The free end of a scrubbing roller needs a rotating support that staff can engage blind, from the side of the machine. The support sits on the outer ring of a sealed 6001 bearing (12 × 28 × 8 mm), whose fixed stub ends flush with the bearing's inner face. Measured from the bearing's outer face, which is level with the roller's end, the roller has a socket 36.3 mm in bore and 14.5 mm deep, its mouth flared to 40 mm. The roller turns at 750 rpm and presses on the floor with about 45 N, half of it at this end, in water, detergent and grit. 1,500 a year.

With only some 23 N to carry, a plastic cap is strong enough, and acetal does not rust. But it does not keep its grip on the bearing, as worked out below, so the cap is made of stainless steel 303 instead. It is a plain round part, so it is turned from bar.

The outside is 36 mm, 0.3 mm smaller than the socket, so the roller slides on by hand. The last 5 mm taper to 30 mm. Against the 40 mm mouth, the nose still enters when it is held 5 mm off centre.

The bearing's seat is bored to 28 N7 (27.972 to 27.993 mm, drawn as 27.98 mm) in 4 mm of wall, the usual fit for an outer ring that turns under a fixed load. In acetal even a press fit of 0.04 mm does not last. Acetal expands by about 0.0001 per kelvin more than the steel ring, or 0.0027 mm on 28 mm, so the grip is gone 15 K above the temperature of fitting. Soaking widens the bore by some 0.2%, another 0.06 mm. The cap then slips on the ring, and can stay behind in the roller when the support is pulled out. Stainless steel expands by only about 0.000006 per kelvin more than the ring, or 0.0025 mm over the same 15 K, and does not swell. The ring itself may measure as little as 27.991 mm, which leaves 0.002 mm of play in the widest seat, so a film of retaining compound on the ring secures the cap. The cap is pressed on with a fork behind the outer ring, so that the balls do not take the force. Behind the seat a 24 mm recess, 1 mm deep, keeps the cap off the inner ring and the stub, which stand still. The nose is closed by 5 mm of solid material, so water in the socket does not reach that side of the bearing as long as the seat grips. At 14 mm long, the cap leaves 0.5 mm at the socket's floor.

The model, in CadQuery:

```python
"""Idler cap. It is pressed over the idler's bearing, and its tapered nose finds the roller's socket."""

import cadquery as cq

ROLLER_BEARING = (12, 28, 8)
IDLER_CAP_D, IDLER_CAP_L = 36, 14

r, seat, width = IDLER_CAP_D / 2, ROLLER_BEARING[1] / 2 - 0.01, ROLLER_BEARING[2]  # stainless steel 303, its seat bored to 28 N7

result = (
    cq.Workplane("XZ")
    .polyline([
        (seat + 0.5, 0),
        (r - 0.5, 0),
        (r, 0.5),
        (r, IDLER_CAP_L - 5),
        (r - 3, IDLER_CAP_L),
        (0, IDLER_CAP_L),
        (0, width + 1),
        (seat - 2, width + 1),
        (seat - 2, width),
        (seat, width),
        (seat, 0.5),
    ])
    .close()
    .revolve(360, (0, 0, 0), (0, 1, 0))
)
```
